Enclose the mains parts, cooling circuit and chamber of a benchtop centrifuge, wiped with 70% ethanol, above a plinth of 319 x 542 mm that ends 31 mm over the bench. Measured from the rotor axis (x right, y back) and the bench, a deck at 216 mm holds a rubber seal in a 236 mm mouth and passes 3 mm latch hooks that swing at x ±123.8, y -141 to -111, and 3 mm hinge ears at x ±117, y 125 to 149.5; pipes behind y 170 reach 238 mm, and the limit is 290 mm. M4 screws enter chassis tabs at height 47 mm (y -130 on both sides, x ±60 at the back), the front shows a 120 x 19 mm display, nine keys and two knobs leaning back 17°, their board held by six countersunk M3 screws through the panel, the right wall opens at the mains inlet (y 55, height 48) and at two 24 mm bayonet plugs (y -126, height 127; y 70, height 103), and a fan with a 114 mm duct blows across at y 245; 4,000 a year.

Mains parts sit inside, so the shell is flame-retardant PC-ABS. At 4,000 a year, injection moulding can form the deck, panel and openings in one piece, with slides for the sides, back and front. Walls are an even 3.5 mm with 1.5 degrees of draft.

The deck stays low at 216 mm for loading, and only the back rises, to 254 mm, over the pipes. Each of the four deck slots has a kerb 1.5 mm high, which keeps a spill on the deck from running in.

Each side has 14 vents of 160 x 6 mm. They leave about 12,700 mm² open, more than the fan duct's 10,200 mm². Two ribs cross the vents, so the 5 mm bars between them span at most 53 mm.

The panel leans back 17 degrees, but its slide moves level. Its openings therefore flare outward, or the slide would catch on their lower edges.

The part in build123d (millimetres):

```python
"""Housing."""

from functools import cache
from math import cos, radians, sin, sqrt, tan
from build123d import *

HALF, FRONT, BACK = 159.5, -221, 321
SEAM = 31
DECK = 216
TOP = 254
WALL = 3.5
DRAFT = 1.5
HOUSING_FILLET = 1.5
CROWN_R, CROWN_Y, HUMP_Y = 3000, 110, 163.5
MOUTH_R, GROOVE_X, KERB_W, KERB_H = 118, 130, 3, 1.5
VENTS, VENT_PITCH, VENT_AT, VENT, VENT_RIBS = 14, 11, (220, 119.5), (160, 6), (195, 245)
SIDE_SCREW_Y, SIDE_SCREW_Z, BACK_SCREW_X = -130, 47, 60
PLUG_D, PLUG_BORE, USB, INLET = 31, 24, (70, 103), (55, 48)
PANEL = Plane((0, -189, DECK - 3), (1, 0, 0), (0, -cos(radians(17)), sin(radians(17))))
BLUE_KEYS = [(-90, -22), (-90, -40), (0, -51), (0, -69), (77, -41)]
WHITE_KEYS, OPEN_KEY, START_KEY = [(-71, -51), (-71, -69)], (90, -22), (91, -61)
KEYS = [*BLUE_KEYS, *WHITE_KEYS, OPEN_KEY, START_KEY]
KEY_D = 14
START_D = 20
KNOBS, DISPLAY, WINDOW = [(-37, -63), (37, -63)], (0, -28), (120, 19)
PANEL_POSTS = [(-73, -22), (73, -22), (-92, -66), (68, -70), (-16, -78), (16, -78)]
HINGE = Vector(0, 142, 240)
EAR_X = 118.5
SHAFT_Y = -143
HOOK_X, CATCH_L = 122.3, 42
TAIL, THROW, CRANK_Z = 21, 12, 127
CRANK_Y = SHAFT_Y + sqrt(TAIL**2 - THROW**2)
PLATE = 3
CUT, KEEP = Mode.SUBTRACT, Mode.INTERSECT
X, Y, Z = Vector(1, 0, 0), Vector(0, 1, 0), Vector(0, 0, 1)


def outline(points):
    """A closed sketch through (x, y) or (x, y, corner radius)."""
    with BuildSketch() as sketch:
        Polygon(*[p[:2] for p in points], align=None)
        for x, y, radius in (p for p in points if len(p) == 3):
            fillet(sketch.vertices().sort_by_distance((x, y, 0))[0], radius)
    return sketch.face()


def both_sides(half):
    return half + [(-p[0], *p[1:]) for p in half[::-1] if p[0]]


def prism(plane, points, length, mode=Mode.ADD):
    extrude(plane * outline(points), length, dir=plane.z_dir, mode=mode)


def block(x, y, z, mode=Mode.ADD):
    add(Solid.make_box(*(abs(b - a) for a, b in (x, y, z)), Plane((min(x), min(y), min(z)))), mode=mode)


def rods(places, d, length, mode=Mode.ADD, along=Z, end_d=None):
    """Cylinders, or cones that end at end_d."""
    planes = [Plane(Vector(p), z_dir=along) for p in places]
    add([Solid.make_cone(d / 2, end_d / 2, length, p) if end_d else Solid.make_cylinder(d / 2, length, p) for p in planes], mode=mode)


def level(points, z):
    return [(x, y, z) for x, y in points]


def lean(z):
    return (z - SEAM) * tan(radians(DRAFT))


def on_wall(y, z, side=1):
    return Plane((side * (HALF - lean(z)), y, z), Y * side, (side, 0, tan(radians(DRAFT))))


SEAT_DEPTH = lean(SIDE_SCREW_Z) + 1.2
WALL_SCREWS = [*(Plane((s * (HALF - SEAT_DEPTH), SIDE_SCREW_Y, SIDE_SCREW_Z), z_dir=X * s) for s in (-1, 1)),
               *(Plane((s * BACK_SCREW_X, BACK - SEAT_DEPTH, SIDE_SCREW_Z), z_dir=Y) for s in (-1, 1))]
PLUGS = [on_wall(CRANK_Y, CRANK_Z), on_wall(*USB)]


def plan(z, inset, nose=0):
    """The outline seen from above, set in all round, and at the front by nose more."""
    front = FRONT + nose
    with BuildSketch(Plane.XY.offset(z)) as sketch:
        add(outline(both_sides([(0, front - 1.5, 1400), (HALF - 32, front + 4.5, 60), (HALF, front + 27, 28), (HALF, BACK, 20)])))
        if inset:
            offset(amount=-inset)
    return sketch.sketch


def ball(centre, radius):
    return Pos(centre) * Rot(0, 90, 0) * Rot(0, 0, 90) * Solid.make_sphere(radius, angle1=-90)


def crown(inset):
    return ball((0, CROWN_Y, TOP - CROWN_R), CROWN_R - inset)


@cache
def housing_body(inset):
    with BuildPart() as body:
        loft([plan(z, lean(z) + inset, 15 * ((z - SEAM) / (DECK - SEAM)) ** 4) for z in (SEAM, 90, 150, 205, 260)])
        add(crown(inset), mode=KEEP)
        fillet(body.faces().sort_by(Axis.Z)[-1].edges(), max(5 - inset, 2.5))
        prism(Plane.YZ.offset(-200), [(-250, DECK - inset), (HUMP_Y + inset - 1, DECK - inset), (HUMP_Y + inset, 270), (-250, 270)], 400, CUT)
        prism(Plane(PANEL.from_local_coords((0, 20, 0)), X, -PANEL.y_dir),  # the scoop that holds the panel
              both_sides([(116 + 0.4 * inset, -inset, 12 + inset), (156 + 1.4 * inset, 40)]), 150, CUT)
        deck = body.faces().filter_by(Plane.XY).sort_by(Axis.Z)[-1]
        if not inset:
            fillet([e for e in deck.edges() if e.center().Y < HUMP_Y - 5], 2.5)
        fillet(body.edges().sort_by_distance((0, HUMP_Y, DECK))[0], HOUSING_FILLET + inset)  # the foot of the hump
        if inset:
            fillet([e for e in body.edges().filter_by_position(Axis.Z, DECK - 45, DECK) if e.center().Y < HUMP_Y - 5], HOUSING_FILLET)
    return body.part


@cache
def side_openings(side):
    """What one side slide of the mould forms."""
    with BuildPart() as steel:
        with BuildSketch(Plane.YZ.offset(side * 145)):
            with Locations(VENT_AT), GridLocations(0, VENT_PITCH, 1, VENTS):
                SlotOverall(*VENT)
        extrude(amount=side * 60)
        for y in VENT_RIBS:
            prism(on_wall(y, SEAM, side).offset(-1.2), both_sides([(2, 0), (2, 180)]), -20, CUT)
        screw_seat(WALL_SCREWS[side > 0])
        if side > 0:
            block((145, 205), (INLET[0] - 31, INLET[0] + 31), (SEAM, INLET[1] + 16))
            for plug in PLUGS:
                with BuildSketch(plug.offset(-6)):
                    Circle(PLUG_BORE / 2)
                    Rectangle(7, PLUG_BORE + 4.6)  # bayonet notches
                extrude(amount=50, dir=X)
                with BuildSketch(plug.offset(-2.3)):
                    Circle(PLUG_D / 2 + 0.3)
                extrude(amount=46, dir=X)
    return steel.part


def screw_seat(seat):
    rods([seat.offset(-5).origin], 4.5, 6, along=seat.z_dir)
    rods([seat.origin], 11, 45, along=seat.z_dir)


@cache
def back_openings():
    with BuildPart() as steel:
        for seat in WALL_SCREWS[2:]:
            screw_seat(seat)
    return steel.part


def panel_holes():
    with BuildSketch() as holes:
        for key in KEYS:
            with Locations(key):
                Circle((START_D if key == START_KEY else KEY_D) / 2 + 0.2)
        with Locations(*KNOBS):
            Circle(6)
        with Locations(DISPLAY):
            RectangleRounded(*WINDOW, 0.8)
    return holes.sketch


@cache
def panel_openings():
    # They flare outward, so that a level slide draws from them
    with BuildPart() as steel:
        for hole in [*panel_holes().wires(), *(Pos(post) * Wire.make_circle(1.7) for post in PANEL_POSTS)]:
            add(Solid.make_loft([Pos(0, 0, -WALL - 0.1) * hole, Pos(0, -0.7, 1) * hole.offset_2d(0.8)]))
        rods(level(PANEL_POSTS, -2.46), 2, 3.46, end_d=8.92)  # ISO 10642 M3
    return PANEL * steel.part


def style_grooves(low, high):
    """The two vee grooves in the front, from one (y, z) of their root to another."""
    for x in (-GROOVE_X, GROOVE_X):
        vee = Pos(x, *low) * outline([(0, 0), (-3, -4), (3, -4)])
        add(Solid.extrude(vee, Vector(0, *high) - Vector(0, *low)), mode=CUT)


def deck_slots(z, margin=0):
    """For the hooks and the hinge ears."""
    with BuildSketch(Plane.XY.offset(z)) as slots:
        for x, y, width, length in ((HOOK_X + PLATE / 2, SHAFT_Y + CATCH_L / 2 - 1, 4.6, CATCH_L), (EAR_X - PLATE / 2, HINGE.Y - 5, 5.5, 31)):
            with Locations((-x, y), (x, y)):
                RectangleRounded(width + 2 * margin, length + 2 * margin, 1 + margin)
    return slots.sketch


@cache
def deck_openings():
    with BuildPart() as steel:
        rods([(0, 0, DECK - WALL)], 2 * MOUTH_R, WALL)
        extrude(deck_slots(DECK - WALL), WALL + KERB_H, taper=-1)
    return steel.part


with BuildPart() as housing:
    add(housing_body(0))
    add(housing_body(WALL), mode=CUT)
    extrude(deck_slots(DECK, KERB_W), KERB_H, taper=20)  # kerbs, which keep spills out of the slots
    add([side_openings(-1), side_openings(1), back_openings(), panel_openings(), deck_openings()], mode=CUT)
    style_grooves((FRONT + 9, SEAM - 1), (FRONT + 14.2, 165))

result = housing.part
```
